- Job: first gear on the motor of a toy car's rear wheel; it turns a larger gear at 3:1.
- Motor shaft: Ø2, knurled, 9 mm long from the motor's face. A boss on that face takes up the first 1.6 mm.
- Mating gear: 30 teeth, module 0.5, 20° pressure angle, profile shift -0.3, on a centre distance of 10.05 mm. Its teeth lie 1.9 to 4.1 mm from the motor's face.
- Torque: 2 mN m with the motor stalled; speed up to 7,700 rpm.
- Surroundings: closed, greased gearbox.
- Quantity: 400,000 a year, two in each toy.

A ratio of 3:1 against 30 teeth gives 10 teeth. So few would be undercut and thin at the root, so I shift the profile outward by 0.3, which matches the mate's -0.3. The root radius is then 2.03 mm, and 1.05 mm of material stays around the bore. Unshifted it would be 0.9.

The load is small: 2 mN m at a pitch radius of 2.5 mm is 0.8 N on the teeth. Moulded acetal carries that and runs quietly in grease.

Grip on the shaft decides the length. The mate is only 2.2 mm wide, but I make the pinion 5 mm long, so that its 1.95 mm bore holds the knurled shaft over two and a half diameters. It starts 1.9 mm from the motor's face, clear of the boss, and ends 2.1 mm short of the shaft's tip. With teeth all the way along, one mould half forms the whole profile.

The part in CadQuery (millimetres):

```python
"""Pinion."""

import math
import cadquery as cq

MODULE = 0.5
PRESSURE = 20
BACKLASH = 0.06
SHIFT = 0.3
MOTOR_SHAFT_GRIP = 1.95
PINION_Z = 10
PINION_W = 5


def polar(length, angle):
    return length * math.cos(math.radians(angle)), length * math.sin(math.radians(angle))


def teeth(count, width, shift):
    """An involute spur gear; pinions are shifted outward, and their mates inward."""
    pitch, angle = MODULE * count / 2, math.radians(PRESSURE)
    base, root, tip = pitch * math.cos(angle), pitch - MODULE * (1.25 - shift), pitch + MODULE * (1 + shift - 0.1 * (shift > 0))
    middle = (root + 2 * tip) / 3 - MODULE / 4

    def half(r):
        slope = math.acos(base / max(r, base))
        return math.degrees(
            (
                math.pi / 2 + 2 * shift * math.tan(angle)
            ) / count - BACKLASH / (2 * pitch) + math.tan(angle) - angle - math.tan(slope) + slope
        )

    def spot(r, k, hand):
        return polar(r, 360 * k / count + hand * half(r))

    section = cq.Workplane("XY").moveTo(*spot(root, 0, -1))
    for k in range(count):
        if k:
            section = section.lineTo(*spot(root, k, -1))
        section = (
            section.threePointArc(spot(middle, k, -1), spot(tip, k, -1))
            .lineTo(*spot(tip, k, 1))
            .threePointArc(spot(middle, k, 1), spot(root, k, 1))
        )
    return section.close().extrude(width)


result = teeth(PINION_Z, PINION_W, SHIFT).faces(">Z").workplane(origin=(0, 0, PINION_W)).hole(MOTOR_SHAFT_GRIP)
```
